Under the foam hatch of a survey aircraft's battery bay goes a stiffener that gives it a hard seat and holds its front end down. x is from the centre plane, y aft from the nose; mm.

- Hatch: y 114.5 to 339.5.
- It rests on a rim whose opening has half widths of 73 at y 190, 80 at y 260 and 84 from y 320, and begins at y 130, or at y 127 within x ±30, where the leads pass. The rim's outer edge is 5 to 6 farther out at the sides.
- At the front, the fuselage has a slot under its skin: 80.4 wide, 4.6 high, reaching to y 106.
- Two locating blocks, 10 x 16, are glued beneath at x ±78.6, y 328.
- Battery leads rise within x ±28 from y 129 aft, and leave over the rear edge. The hatch must shut over them.
- Air lifts the hatch with 9 N, half of it at the front.
- 1,500 a year.

A flat frame that is glued to foam and hooks under an edge suits birch plywood: 3 mm thick, stiff, easy to glue, and laser-cut without a mould.

It is a U, open at the rear, because the leads leave there. Its outer edge lies 2 to 3 mm outside the rim's opening along the sides, 4 mm at the front, and only some 0.7 mm at the front corners (x ±63, y 141), so the hatch rests on the rim and not on foam. The legs are 13 mm wide at their ends, room for the 10 mm blocks.

At the front an 80 mm tongue reaches to y 108, 6 mm ahead of the opening in the skin. It enters the slot first and holds the hatch's nose down against some 5 N, so only the rear needs a latch.

A notch, 60 wide, runs forward to y 129 for the rising leads. There the tongue still leaves 21 mm of wood ahead of the notch.

CAD program (CadQuery, mm):

```python
"""Battery hatch stiffener. Open at the rear and notched at the front, so that the hatch shuts over the plugged-in leads."""

import cadquery as cq

PLY = 3
BAY_HALF = 84
NOSE_HATCH = (114, 340)  # y from, to: battery hatch
RIM_IN = [(54, 130), (63, 141), (73, 190), (80, 260), (BAY_HALF, 320)]  # half width, y
RIM_OUT = [(57, 123), (68, 143), (78, 190), (86, 260), (89, 320)]
TONGUE = (40, 6)
LEAD_CHANNEL, NOSE_TONGUE = (60, 127), 80  # wide, y of its front edge at the rim; the battery hatch's tongue reaches past it on both sides


def mirrored(half):
    """A plate that is symmetric about x = 0, from its corners (x, y) or (x, y, radius) on the positive side."""
    points = [*half, *((-p[0], *p[1:]) for p in half[::-1])]
    sketch = cq.Sketch().polygon([p[:2] for p in [*points, points[0]]])
    for x, y, *radius in points:
        if radius:
            sketch = sketch.vertices(cq.selectors.NearestToPointSelector((x, y, 0))).fillet(radius[0]).reset()
    return cq.Workplane("XY").placeSketch(sketch).extrude(PLY)


def battery_stiffener_outline():
    inset = 3
    (x, y), *side = RIM_OUT
    rim = mirrored([(x - inset, y + inset, 6), *((x - inset, y, 40) for x, y in side), (RIM_OUT[-1][0] - inset, NOSE_HATCH[1] - 4, 2)])
    front = NOSE_HATCH[0] - TONGUE[1]
    return rim.union(mirrored([(NOSE_TONGUE / 2, front, 3), (NOSE_TONGUE / 2, front + 30)]))


((x, y), *side), half, front = RIM_IN, LEAD_CHANNEL[0] / 2, LEAD_CHANNEL[1] + 2
opening = mirrored([(half, front, 2), (half + 4, y + 8, 2), (x - 8, y + 8, 4), *((x - 9, y + 6, 12) for x, y in side[:-1]), (BAY_HALF - 11, NOSE_HATCH[1])])

result = battery_stiffener_outline().cut(opening)
```
